600 a year: the same housing closes both ends of a belt axis and carries a pulley. Datum: bottom centre of its face on the beam, which is 65 x 69.
- Pulley axis crosswise at z 40; flanges 54 across. Two bearings 55 x 10, inner faces 31 apart. The unit slides in from one flank, with a 2 mm wave spring and a circlip.
- Other flank: gearbox with 50 mm spigot, four M5 on 70.
- Belt 25 wide enters at z 13.6 to 16.9 and 63.1 to 66.4.
- Beam: M5 at (±8, 7), (±10.5, 23.5); 4 mm dowels at (±27.5, 61).
- Buffers: M4 studs, 10 long, at (±13, 41), 1.75 kN each.
- Chip guard 46 x 12 x 8 on top, its base at z 69, M3 38.4 apart.
- Outer cover: M3 at 45.5 x 58, centred at z 37.3.
- M6 nuts must still slide into the beam's base slots at x ±20.

Belt pull: 1,150 N toward the beam.

Gearbox and bearings must share one axis, and that decides the machining. I mill the block from 6061-T6 bar, 82 x 65 x 77 mm, and bore both 55 H7 seats and the 50 H7 pilot last, in one setting. The 55 bore runs 60 mm in from the service flank to a shoulder, against which the wave spring sits; the pilot takes the last 5 mm.

The pulley pocket is 31 mm wide, so the bearing seats begin right at its walls. It opens outward for threading the belt and ends in a 12 mm floor, which takes the beam screws and the buffers' threads. With the axis 42.5 mm from the beam, the belt passes the upper screw heads with about 2 mm to spare.

One dowel hole is round and the other a 5 mm slot, so hole spacing cannot jam the joint. Two pockets in the underside, 12 x 20, let slot nuts into the beam. Black anodising finishes it.

The part in CadQuery (millimetres):

```python
"""End housing."""

import math
import cadquery as cq

PITCH = {3: 0.5, 4: 0.7, 5: 0.8, 6: 1.0}
TAP_DRILL = {3: 2.5, 4: 3.3, 5: 4.2, 6: 5.0}
CLEAR = {3: 3.4, 4: 4.5, 5: 5.5}
RUN_OUT = 3  # pitches of drilled hole under a blind thread
DRILL_POINT = 140
BREAK = 0.3  # edges and the mouths of fits
PULLEY_W = 26
PULLEY_HUB_L = 1.5
FLANGE_T = 1
AXIS_Z = 40
WIDTH = 65
PROFILE_H = 69
BASE_SLOT = (6.2, 3, 16.3, 5.5, 9.75)  # slot 6 of 30 mm profiles, for M6 slot nuts
BASE_SLOT_X = 20
TIE_X = (8, 10.5)
TIE_Z = (7, 23.5)
DOWEL_D = 4
DOWEL_X = 27.5
DOWEL_Z = 61
DOWEL_HOLE = 9
HOUSING_L, HOUSING_H, HOUSING_EDGE = 82, 77, 1
AXIS_Y = 42.5
POCKET_W, POCKET_Z, POCKET_R, POCKET_FLOOR = 31, (8, 71.5), 8.5, 12
TIE_SINK_D = 9.5
WINDOW_W, WINDOW_R, WINDOW_DEPTH, WINDOW_Z = 30, 2.6, 12.5, ((12.2, 18), (62, 72))  # ways for the two runs of the belt
PILOT_D = 50
MOTOR_PCD = 70
MOTOR_THREAD = 10
SEAT_LEAD = 0.5
DOWEL_SLOT = 5  # one dowel locates, the other only clocks
ENTRY_W, ENTRY_L, ENTRY_R = 12, 20, 3.5  # pockets in the underside, from which nuts slide into the base slots
BUFFER_X = 13
BUFFER_Z = 41
BEARING_D = 55
BEARING_W = 10
PULLEY_X = PULLEY_W / 2 + FLANGE_T
BEARING_X = PULLEY_X + PULLEY_HUB_L
STACK_X = BEARING_X + BEARING_W
WAVE_H = 2
SEAT_DEPTH = WIDTH / 2 + STACK_X + WAVE_H  # to the shoulder behind the pilot
BORE_CLIP_T, BORE_GROOVE_D, BORE_GROOVE_W = 2, 58, 2.15
COVER_Z = 37.3
COVER_SCREWS = (45.5, 58)
COVER_THREAD = 7.5
INSERT_THREAD = 8.5
INSERT_W, INSERT_L, INSERT_H, INSERT_PLAY = 46, 12, HOUSING_H - PROFILE_H, 0.3
INSERT_SCREWS = 38.4
INSERT_R = 2.6
INSERT_EDGE = 0.5
SIDES = (-1, 1)
TIES = [(s * x, z) for x, z in zip(TIE_X, TIE_Z) for s in SIDES]
BUFFERS = [(s * BUFFER_X, BUFFER_Z) for s in SIDES]
DOWELS = [(s * DOWEL_X, DOWEL_Z) for s in SIDES]
INSERT_HOLES = [(s * INSERT_SCREWS / 2, 0) for s in SIDES]
INSERT_Z = PROFILE_H + INSERT_H / 2


def rounded(width, height, radius):
    """A rectangle with rounded corners."""
    return cq.Sketch().rect(width, height).vertices().fillet(radius)


def bored(*steps):
    """The room of a hole from z = 0 down, in steps of (diameter, depth); it ends in the drill's cone."""
    outline, top = [(0, 0)], 0
    for d, depth in steps:
        outline += [(d / 2, -top), (d / 2, -depth)]
        top = depth
    tip = steps[-1][0] / 2 / math.tan(math.radians(DRILL_POINT / 2))
    outline.append((0, -top - tip))
    return cq.Workplane("XZ").polyline(outline).close().revolve(360, (0, 0, 0), (0, 1, 0))


def tapped(m, depth):
    """The room of a blind thread with its run-out."""
    return bored((m, depth), (TAP_DRILL[m], depth + RUN_OUT * PITCH[m]))


def at_each(places, room):
    """The room of a hole at each of the places on a workplane."""
    return places.eachpoint(lambda loc: room.val().moved(loc), True)


m3, m3_long, m5 = tapped(3, COVER_THREAD), tapped(3, INSERT_THREAD), tapped(5, MOTOR_THREAD)
dowel = bored((DOWEL_D, DOWEL_HOLE))

housing = (
    cq.Workplane("XY")
    .box(WIDTH, HOUSING_L, HOUSING_H, centered=(True, False, False))
    .edges("|X")
    .chamfer(HOUSING_EDGE)
    .faces("<X or >X")
    .edges()
    .chamfer(HOUSING_EDGE)
)

# notch for the chip guard (INSERT_...)
notch = (
    cq.Workplane("XZ", origin=(0, 0, HOUSING_H))
    .placeSketch(rounded(INSERT_W + 2 * INSERT_PLAY, 2 * INSERT_H, INSERT_R))
    .extrude(-INSERT_L)
)
notch_edges = (  # its broken edges
    cq.Workplane("XZ", origin=(0, 0, HOUSING_H))
    .pushPoints([(s * (INSERT_W / 2 + INSERT_PLAY), 0) for s in SIDES])
    .polygon(4, 2 * INSERT_EDGE)
    .extrude(-INSERT_L)
)
housing = housing.cut(notch).cut(notch_edges)

# entries of the base slots
for s in SIDES:
    entry = (
        cq.Workplane("XY", origin=(s * BASE_SLOT_X, 0, 0))
        .placeSketch(rounded(ENTRY_W, 2 * ENTRY_L, ENTRY_R))
        .extrude(BASE_SLOT[-1])
    )
    housing = housing.cut(entry)

# pulley pocket, with ways for the lower screws
pocket = (
    cq.Workplane("XZ", origin=(0, HOUSING_L, sum(POCKET_Z) / 2))
    .placeSketch(rounded(POCKET_W, POCKET_Z[1] - POCKET_Z[0], POCKET_R))
    .extrude(HOUSING_L - POCKET_FLOOR)
)
screw_ways = (
    cq.Workplane("XZ", origin=(0, HOUSING_L, 0))
    .pushPoints(TIES[:2])
    .circle(TIE_SINK_D / 2)
    .extrude(HOUSING_L - POCKET_FLOOR)
)
housing = housing.cut(pocket.union(screw_ways))
pocket_rim = housing.faces(">Y").val().innerWires()[0].Edges()
housing = housing.newObject(pocket_rim).chamfer(BREAK)

# through the pocket's floor: belt, screws and the buffers' M4
for low, high in WINDOW_Z:
    window = (
        cq.Workplane("XZ", origin=(0, 0, (low + high) / 2))
        .placeSketch(rounded(WINDOW_W, high - low, WINDOW_R))
        .extrude(-WINDOW_DEPTH)
    )
    housing = housing.cut(window)
housing = housing.cut(
    cq.Workplane("XZ")
    .pushPoints(TIES)
    .circle(CLEAR[5] / 2)
    .pushPoints(BUFFERS)
    .circle(4 / 2)
    .extrude(-WINDOW_DEPTH)
)

# dowel hole and slot, with their lead-in chamfers
housing = (
    housing.cut(cq.Workplane("XZ").pushPoints(DOWELS[1:]).slot2D(DOWEL_SLOT, DOWEL_D).extrude(-DOWEL_HOLE))
    .cut(at_each(cq.Workplane("XZ").pushPoints(DOWELS[:1]), dowel))
    .faces("<Y")
    .edges()
    .filter(lambda e: abs(abs(e.Center().x) - DOWEL_X) < 3 and abs(e.Center().z - DOWEL_Z) < 3)
    .chamfer(BREAK)
)

insert_places = cq.Workplane("XZ", origin=(0, INSERT_L, INSERT_Z)).pushPoints(INSERT_HOLES)
cover_places = cq.Workplane("ZX", origin=(0, HOUSING_L, COVER_Z)).rarray(COVER_SCREWS[1], COVER_SCREWS[0], 2, 2)
housing = housing.cut(at_each(insert_places, m3_long)).cut(at_each(cover_places, m3))

# both bearing seats and the pilot in one line, and the circlip's groove
shoulder_x = WIDTH / 2 - SEAT_DEPTH
groove_x = STACK_X + BORE_CLIP_T
bore = (
    cq.Workplane("XY", origin=(0, AXIS_Y, AXIS_Z))
    .polyline(
        [
            (-WIDTH / 2, 0),
            (-WIDTH / 2, PILOT_D / 2 + SEAT_LEAD),
            (-WIDTH / 2 + SEAT_LEAD, PILOT_D / 2),
            (shoulder_x, PILOT_D / 2),
            (shoulder_x, BEARING_D / 2),
            (groove_x - BORE_GROOVE_W, BEARING_D / 2),
            (groove_x - BORE_GROOVE_W, BORE_GROOVE_D / 2),
            (groove_x, BORE_GROOVE_D / 2),
            (groove_x, BEARING_D / 2),
            (WIDTH / 2 - SEAT_LEAD, BEARING_D / 2),
            (WIDTH / 2, BEARING_D / 2 + SEAT_LEAD),
            (WIDTH / 2, 0),
        ]
    )
    .close()
    .revolve(360, (0, 0, 0), (1, 0, 0))
)
motor_places = cq.Workplane("ZY", origin=(-WIDTH / 2, AXIS_Y, AXIS_Z)).polarArray(MOTOR_PCD / 2, 45, 360, 4)
housing = housing.cut(bore).cut(at_each(motor_places, m5))

result = housing
```
